- Catches a robot's upper arm that has overrun its travel.
- Stands square on an aluminium plate; heights count from the plate's face. The plate has a locating bore Ø20, 3.5 mm deep, with an M12 thread on the same axis.
- Carries a rubber tube, 46 mm outside and 52 mm long, between 7 and 59 mm above the plate. The rubber must be at least 10 mm thick to take the blow.
- The arm's flat side strikes the whole length of the rubber from one side: 10 kN, centred 33 mm above the plate.
- A blow is rare, but the post must not bend.
- Indoors, wiped down now and then.
- 1,800 a year.

With 10 mm of rubber inside a 46 mm tube, 26 mm is left for the post. It has to take 10 kN as a cantilever with an M12 screw down its middle.

With a 12.5 mm bore the section modulus is 1,633 mm³. At the root of the Ø26 part the lever is 26 mm: 10,000 × 26 / 1,633 = 160 MPa. Even the whole 33 mm to the plate gives only 200 MPa. The screw squeezes the post as well. Tightened with 80 N m it pulls about 40 kN, over twice the 18 kN at which the foot would tip (10,000 × 33 / 18), and 40,000 / 408 mm² adds 98 MPa: 258 MPa in all at the root. Drawn 11SMnPb30 yields above 300 MPa and turns quickly, so a tougher steel isn't needed. Bare, it rusts when it's wiped down, so the post is blackened after turning, and oiled where the rubber doesn't cover it; the rubber's seat stays dry for the glue. The black layer is only about 0.001 mm thick, so the turned sizes stand.

A foot Ø36 × 6 spreads the pressure on the aluminium, and a 1 mm radius leads from it into the post, ending where the rubber starts. Below it a spigot, 19.96 mm across and 3 mm long, takes the side force in the plate's bore, so the screw only clamps. The post ends flush with the rubber at 59 mm. All of it is round and comes off a bar lathe.

The model, in CadQuery:

```python
"""Stop post: 11SMnPb30, blackened after turning, then oiled outside the rubber's seat."""

import cadquery as cq

LEAD_IN = 0.5
STOP_POST, STOP_FOOT, STOP_SPIGOT = (26, 59), (36, 6), (20, 3)  # diameter and length: 258 MPa at the root under 10 kN, with the screw tight
STOP_SCREW = 12

STOP_BORE_R, STOP_SPIGOT_R, STOP_POST_R = STOP_SCREW / 2 + 0.25, STOP_SPIGOT[0] / 2 - 0.02, STOP_POST[0] / 2

post = (
    cq.Workplane("XZ")
    .moveTo(STOP_BORE_R + LEAD_IN, -STOP_SPIGOT[1])
    .lineTo(STOP_SPIGOT_R - LEAD_IN, -STOP_SPIGOT[1])
    .lineTo(STOP_SPIGOT_R, LEAD_IN - STOP_SPIGOT[1])
    .lineTo(STOP_SPIGOT_R, 0)
    .lineTo(STOP_FOOT[0] / 2, 0)
    .lineTo(STOP_FOOT[0] / 2, STOP_FOOT[1])
    .lineTo(STOP_POST_R + 1, STOP_FOOT[1])
    .tangentArcPoint((STOP_POST_R, STOP_FOOT[1] + 1), relative=False)
    .lineTo(STOP_POST_R, STOP_POST[1] - LEAD_IN)
    .lineTo(STOP_POST_R - LEAD_IN, STOP_POST[1])
    .lineTo(STOP_BORE_R + LEAD_IN, STOP_POST[1])
    .lineTo(STOP_BORE_R, STOP_POST[1] - LEAD_IN)
    .lineTo(STOP_BORE_R, LEAD_IN - STOP_SPIGOT[1])
    .close()
    .revolve(360, (0, 0), (0, 1))
)

result = post
```
